- Purpose: the visible skin of a small side door on a jewelry box. It must look like wood and hide the raw board.
- Door board: 144 x 232 x 4 mm. All positions are from its centre.
- The board has a window opening, 56 x 121 mm with 3.5 mm corners. A separate binding 0.5 mm thick lines the opening.
- The inside of the door gets a velvet liner, 131 x 221 mm, centred and glued on last. No raw board may show round it.
- A hinge strip and a pull tab are later glued to the outside.
- Handled daily in a dry bedroom.
- Needed: 60,000 a year.

Imitation leather 0.5 mm thick, with a wood grain, gives the look and folds round a square edge. One piece covers the face and all four edges. It is cut flat on a steel-rule die, then folded and glued.

The flaps run 4 mm over the board's edge and 12 mm onto its back. The liner leaves 6.5 mm bare at the sides and 5.5 mm at top and bottom, so the turn-in goes on under it by at least 5.5 mm. The liner then hides the flaps' ends and holds them down.

On the back the flaps are mitred at about 45°, so two layers never pile up in a corner. This leaves the board uncovered at all four corners: the flaps stop 0.5 mm short of the corner on each edge, and on the back a slit 0.7 to 0.9 mm wide runs from the corner to the liner. Raw board would show there, so the board's designer is asked to have it stained to match the leather before the cover goes on, on its edges and on a 10 mm border of both faces. The slit goes under the liner's long edge, 6.5 mm from the side and 5.9 to 7.1 mm from the top or bottom, so all that shows of it lies within that border.

The window is 55 x 120 with 3 mm corners. That is the board's opening less the binding all round, so cover and binding end flush.

The part in FreeCAD (millimetres):

```python
"""Door cover."""

import math

import FreeCAD as App
import Part
from FreeCAD import Vector

SKIN = 0.5
BOARD = 4
TURN_IN = 12  # how far a cover reaches onto the back of its board
CASE_D = 145
CASE_H = 235
CORE_D = CASE_D - 2 * SKIN
CORE_H = CASE_H - 2 * SKIN
DOOR_DROP = 1  # below the middle of the case, so that a door passes under the open lid
DOOR_H = CORE_H - 2 * DOOR_DROP
WINDOW_W, WINDOW_H, WINDOW_R = 55, 120, 3


def flap(length, legs, t):
    """Leather folded up round a board's edge on the x axis; past the second fold it narrows in a mitre."""
    rise, reach = legs
    end, inner = length / 2 - t, length / 2 - reach - 1.5 * t

    def p(y, z):
        return Vector(-end, y, z)

    c = t * math.sqrt(0.5)
    profile = [
        Part.LineSegment(p(-2 * t, -t), p(-t, -t)),
        Part.Arc(p(-t, -t), p(-t + 2 * c, t - 2 * c), p(t, t)),
        Part.LineSegment(p(t, t), p(t, rise - t)),
        Part.Arc(p(t, rise - t), p(-t + 2 * c, rise - t + 2 * c), p(-t, rise + t)),
        Part.LineSegment(p(-t, rise + t), p(-reach, rise + t)),
        Part.LineSegment(p(-reach, rise + t), p(-reach, rise)),
        Part.LineSegment(p(-reach, rise), p(-t, rise)),
        Part.Arc(p(-t, rise), p(-t + c, rise - t + c), p(0, rise - t)),
        Part.LineSegment(p(0, rise - t), p(0, t)),
        Part.Arc(p(0, t), p(-t + c, t - c), p(-t, 0)),
        Part.LineSegment(p(-t, 0), p(-2 * t, 0)),
        Part.LineSegment(p(-2 * t, 0), p(-2 * t, -t)),
    ]
    wire = Part.Wire([g.toShape() for g in profile])
    strip = Part.Face(wire).extrude(Vector(2 * end, 0, 0))

    corners = [(end, 0), (inner, -reach), (inner, -reach - 2 * t), (end, -reach - 2 * t), (end, 0)]
    outline = Part.makePolygon([Vector(x, y, 2 * t) for x, y in corners])
    mitre = Part.Face(outline).extrude(Vector(0, 0, rise))
    return strip.cut(mitre).cut(mitre.mirror(Vector(0, 0, 0), Vector(1, 0, 0)))


def wrap(w, h, t, legs):
    """A cover under a board of w x h that stands on z = 0."""
    cover = Part.makeBox(w - 2 * t, h - 2 * t, t, Vector(t - w / 2, t - h / 2, -t))
    # the board's edges at +y, -x, -y and +x
    for i, (a, b) in enumerate([(w, h), (h, w)] * 2):
        edge = flap(a, legs, t).translated(Vector(0, b / 2, 0))
        cover = cover.fuse(edge.rotated(Vector(0, 0, 0), Vector(0, 0, 1), 90 * i))
    return cover.removeSplitter()


blank = wrap(CORE_D, DOOR_H, SKIN, (BOARD, TURN_IN))  # the board is stained to match where the corners leave it open

window = Part.makeBox(WINDOW_W, WINDOW_H, SKIN, Vector(-WINDOW_W / 2, -WINDOW_H / 2, -SKIN))
upright = [e for e in window.Edges if abs(e.Vertexes[0].Z - e.Vertexes[1].Z) > SKIN / 2]
window = window.makeFillet(WINDOW_R, upright)

result = blank.cut(window)
Part.show(result)
```
